Two bearings and a seal stack are loaded into a robot's neck from below and need a retainer. The lower bearing's outer ring, Ø72 to Ø78, stands 0.8 mm proud of the neck's end face, which is Ø98 and has six M4 threads on Ø88. A shaft nut of Ø72 turns inside the retainer; two M4 locking screws enter the nut's side 10 mm below the bearing's face and must stay within reach. The finished seal unit is later lowered through a Ø98 bore. With the chamber vented, about 150 N of arm, shafts and wafer hangs on the retainer, by estimate. It works in air, at up to 80 °C during a bake, and 150 are needed a year.

The retainer must press on the outer ring alone and miss the nut that turns inside it. A flat turned ring does both. Its bore is Ø73.5, which leaves 0.75 mm round the nut and still covers most of the bearing ring's face. The outside is Ø97, so it follows the neck through the Ø98 bore.

The ring never touches the neck: the 0.8 mm gap lets all the screw force reach the stack. That force also bends the ring. At 1 N m each M4 pulls about 1 / (0.2 x 0.004) = 1250 N, together 7.5 kN, acting 6.1 mm outside the bearing's face. The bending moment is 7500 x 6.1 / 6.28 = 7300 N mm. At a screw hole the 6 mm ring sees 7300 / 43.5 = 168 MPa, under the 205 MPa yield of 304. At 5 mm it would be 240 MPa.

Below the ring, nearly 2 mm remain to the edge of the nut's locking screws.

The part in OpenSCAD (millimetres):

```openscad
// Clamp ring.

$fn = 192;

CLEAR_4 = 4.5;
NECK_D = 98;
CLAMP_RING_T = 6;
CLAMP_RING_BOLT_R = 44;
eps = 0.01;

// Places its children evenly on a circle.
module circle_of(r, count, start = 0) {
    for (k = [0 : count - 1])
        rotate([0, 0, start + 360 * k / count])
            translate([r, 0, 0])
                children();
}

// Half section of a turned ring, with chamfered corners.
module ring_section(bore, outside, height, edge = 0.3) {
    polygon([
        [bore / 2, edge],
        [bore / 2 + edge, 0],
        [outside / 2 - edge, 0],
        [outside / 2, edge],
        [outside / 2, height - edge],
        [outside / 2 - edge, height],
        [bore / 2 + edge, height],
        [bore / 2, height - edge]
    ]);
}

difference() {
    rotate_extrude()
        ring_section(73.5, NECK_D - 1, CLAMP_RING_T);
    circle_of(CLAMP_RING_BOLT_R, 6)
        translate([0, 0, -eps])
            cylinder(d = CLEAR_4, h = CLAMP_RING_T + 2 * eps);
}
```
